Cables and hoses to a robot's turret must part at one place under the lift carriage, so that a drive belt can be changed over the loose ends. Design the holder for that place.

1. It hangs from the flat underside of a shelf. Two M4 threads lie at x -19 and -9, 8.5 mm in front of the connectors' plane.
2. In that plane, with depths below the shelf: a 10-way plug at x 26 and a 14-way at x 3, both at depth 62, with openings 16.2 × 7.2 and 22.2 × 7.2 mm; two M5 hose unions at x 0 and 14, depth 50.5.
3. The belt crosses the plane at x greater than 13, between depths 10 and 20. Nothing may touch it. With the lift pressed into its lower buffers, the floor comes within 70 mm of the shelf at x -28 to 41, and within 64 mm beyond that.
4. Sideways pull while plugs are parted: 15 N.
5. Cables lie against the edges and must not be cut.
6. Cleanroom air; 300 a year.

The belt decides the outline. A full-width plate up to the shelf would cut through its path, so a 20 mm stem comes down at x -24 to -4, and the plate widens to x 38 only below depth 44. All four openings lie in that wide part. It ends at depth 69, 1 mm clear of the floor at its nearest.

One piece of 1.5 mm 304 sheet does it: laser cut with every opening, then bent once for a 14 mm foot that takes the two screws. Tumbling rounds the edges for the cables, and passivated stainless needs no coating that could rub off.

The stem's bend is the weak place. A pull of 15 N at about 60 mm gives 900 N mm; on a 20 × 1.5 section that is 120 MPa, plus some twist because the plugs sit to one side. Annealed 304 yields at about 205 MPa.

The part in build123d (millimetres):

```python
"""Plug bracket. Hangs under the shelf, outside the turn belt. All that goes to the turret parts here, so that the belt comes off over the loose ends.

The shelf's underside is z = 84, the connectors' plane is y = 0, and the front is toward -y."""

from build123d import *

SHEET = 1.5
BEND_R = 1.5
CLEAR = {2: 2.4, 2.5: 2.9, 3: 3.4, 4: 4.5, 5: 5.5, 6: 6.6, 8: 9}


def grid(xs, ys):
    return [(x, y) for x in xs for y in ys]


def both(*sizes):
    return [side * size for size in sizes for side in (-1, 1)]


SHELF_Z = 84
BULKHEAD_Y, BULKHEAD_X, BULKHEAD_Z, BULKHEAD_STEM, BULKHEAD_FOOT = -50, (-24, 38), (15, 40), 20, 14
BULKHEAD_SCREWS = grid([BULKHEAD_X[0] + x for x in (5, 15)], [BULKHEAD_Y - 8.5])
PARTING_PLUGS = {"power": ((26, 22), 5), "encoder": ((3, 22), 7)}  # place on the bracket, and columns of Micro-Fit contacts
HOSE_UNIONS = grid([0, 14], [33.5])
UP = (0, 0, 0)
DOWN = (180, 0, 0)
FRONT = (90, 0, 0)
REAR = (-90, 0, 0)
UNDER = (Align.CENTER, Align.CENTER, Align.MAX)
CUT = Mode.SUBTRACT


def spots(points, level, way=UP):
    """Places on the face at level that looks that way; points are its two other coordinates."""
    axis = 2 if way in (UP, DOWN) else 1 if way in (FRONT, REAR) else 0
    return [Location((*p[:axis], level, *p[axis:]), way) for p in points]


def drill(places, d, depth, point=False):
    with Locations(*places):
        Cylinder(d / 2, depth, align=UNDER, mode=CUT)
        if point:
            with Locations((0, 0, -depth)):
                Cone(0, d / 2, 0.3 * d, align=UNDER, mode=CUT)


def block(xs, ys, zs, mode=Mode.ADD):
    with Locations((sum(xs) / 2, sum(ys) / 2, sum(zs) / 2)):
        Box(xs[1] - xs[0], ys[1] - ys[0], zs[1] - zs[0], mode=mode)


def folded(points):
    """The section of bent sheet, from the corners of its middle line."""
    with BuildSketch() as shape:
        with BuildLine():
            FilletPolyline(*points, radius=BEND_R + SHEET / 2)
        trace(line_width=SHEET)
    return shape.sketch


BULKHEAD_LINE = [(-BULKHEAD_FOOT, SHELF_Z - SHEET / 2), (0, SHELF_Z - SHEET / 2), (0, BULKHEAD_Z[0])]


def bulkhead_openings():
    with BuildSketch() as shape:
        for place, columns in PARTING_PLUGS.values():
            with Locations(place):
                Rectangle(3 * columns + 1.2, 7.2)
        with Locations(*HOSE_UNIONS):
            Circle(CLEAR[5] / 2)
    return shape.sketch


with BuildPart() as bracket:
    extrude(Plane.YZ.offset(BULKHEAD_X[0]) * folded(BULKHEAD_LINE), BULKHEAD_STEM, dir=(1, 0, 0))
    block(BULKHEAD_X, both(SHEET / 2), BULKHEAD_Z)
    extrude(Plane.XZ * bulkhead_openings(), SHEET, both=True, mode=CUT)
    drill(spots([(x, y - BULKHEAD_Y) for x, y in BULKHEAD_SCREWS], SHELF_Z), CLEAR[4], SHEET)

result = bracket.part
```
